- Two of these tie a motor plate to the cap of a dry can, and keep a sliding nut carrier from turning. 40 a year.
- Datum: the cap's inner face. The motor plate's near face must stand 100 mm from it.
- Cap: acetal, with an M4 hole 12.5 mm deep.
- Motor plate: 3 mm thick, 3.4 mm hole. From its far side an M3 stud comes through and reaches 5 mm beyond the plate.
- The carrier slides on the rod with 6.3 mm holes; a stop collar of 6.05 mm bore is fixed at the plate's end.
- The rods stand 52 mm apart. Together they take 190 N of pull and a turning moment of 0.2 N m.

Each rod carries 95 N of pull and 0.2 / 0.052 = 4 N sideways. Strength is easy, so the collar and carrier set the diameter: 6 mm. Bright bar of 303 stainless already has a smooth sliding surface, and only its ends need turning.

One end is an M4 stud, 10 mm long, which leaves a square shoulder to seat on the cap. A 3 mm relief behind the thread lets the shoulder close fully; there the pull makes 95 / 7.1 = 13 MPa. Should the shoulder work loose on the acetal, the relief must also bear the bending from 4 N at the far end, 4 x 100 / (π x 3³ / 32) = 151 MPa. The sum of 164 MPa is still below the 190 MPa at which even soft 303 yields. The other end has an M3 hole 10 mm deep, twice what the stud reaches.

The length between the faces is 100 mm, so the two rods alone set the plate's distance. Even with 4 N at its far end the rod bends only 4 x 100³ / (3 x 193,000 x 64) = 0.1 mm. A 0.4 mm chamfer at the tapped end leads the carrier and collar on.

The model, in FreeCAD:

```python
"""Guide rod. z = 0 is the tapped end, at the motor plate's near face; the cap's inner face lies at z = GUIDE_L, and the stud points toward +z."""

import FreeCAD as App
import Part
from FreeCAD import Vector

STROKE = 78
CAP_X = -205
CAP_T = 11
PLUG_L = 14
PUSH_FLANGE_T = 6
GUIDE_D = 6
GUIDE_STUD, STUD_RELIEF, GUIDE_TAPPED = 10, 1.5, 10  # an M4 stud at the cap, an M3 hole at the motor
CARRIER_T = 8
COLLAR_W = 8
CAN_X = CAP_X - CAP_T
INNER_X = CAN_X - PLUG_L
CARRIER_X = INNER_X - PUSH_FLANGE_T - STROKE - CARRIER_T
MOUNT_X = CARRIER_X - COLLAR_W
GUIDE_L = INNER_X - MOUNT_X


def turned(*profile):
    """The half section of a round piece, from corners (radius, z)."""
    points = [Vector(radius, 0, z) for radius, z in profile]
    return Part.Face(Part.makePolygon(points + points[:1]))


r = GUIDE_D / 2
half = turned((0, GUIDE_TAPPED), (1.5, GUIDE_TAPPED), (1.5, 0), (r - 0.4, 0), (r, 0.4), (r, GUIDE_L), (1.5, GUIDE_L), (1.5, GUIDE_L + STUD_RELIEF),
              (2, GUIDE_L + STUD_RELIEF), (2, GUIDE_L + GUIDE_STUD - 0.5), (1.5, GUIDE_L + GUIDE_STUD), (0, GUIDE_L + GUIDE_STUD))
rod = half.revolve(Vector(0, 0, 0), Vector(0, 0, 1), 360)

result = rod
Part.show(result)
```
